The battery of a light electric vehicle lies in a cradle below the chassis rails. Four of these parts hang the cradle from the rails, and the rear pair also passes on the rear axle's push and pull.

Requirements, measured down from the rail's underside:
- The rail is 38.1 mm wide. A cross tube of the cradle, also 38.1 mm wide, has its top 262.9 mm below and crosses the rail at right angles.
- A sheet-metal deck with a 45 mm fold is welded to the side that faces the battery, from 32 mm down. That side must be flat and flush with the cross tube.
- Fore-and-aft force: 1 kN on each, acting 286 mm down. Vertical pull: 1 kN.
- Road spray and salt.
- 800 a year.

Bending decides the section: 1 kN x 286 mm gives 286 N m at the weld under the rail. The vertical pull adds only a few MPa.

A square box tube of 38.1 x 2 mm has a section modulus of about 3,200 mm³ with its rounded corners, so the stress is near 90 MPa. S235 is enough. The tube is as wide as rail and cross tube, so its walls stand in line with theirs, and its flat side takes the deck's fold without a packing piece.

The part is a plain length of 262.9 mm, sawn square at both ends and welded all round. It has no holes: deck and cradle are welded to it too.

CAD program (CadQuery, mm):

```python
"""Cradle post, upright about the middle of its length: the rail's underside is at z = 131.45.

RAIL_Z and LOW_Z are the heights of the undersides of rail and cross tube above the road.
"""

import cadquery as cq

TUBE = 38.1
TUBE_WALL = 2
RAIL_Z = 426
LOW_Z = 125
LOW_TOP = LOW_Z + TUBE

length = RAIL_Z - LOW_TOP
width = TUBE
height = TUBE
wall = TUBE_WALL

bore = (
    cq.Workplane("XY")
    .box(width - 2 * wall, height - 2 * wall, length)
    .edges("|Z")
    .fillet(1)
)

tube = (
    cq.Workplane("XY")
    .box(width, height, length)
    .edges("|Z")
    .fillet(wall + 1)
    .cut(bore)
)

result = tube
```
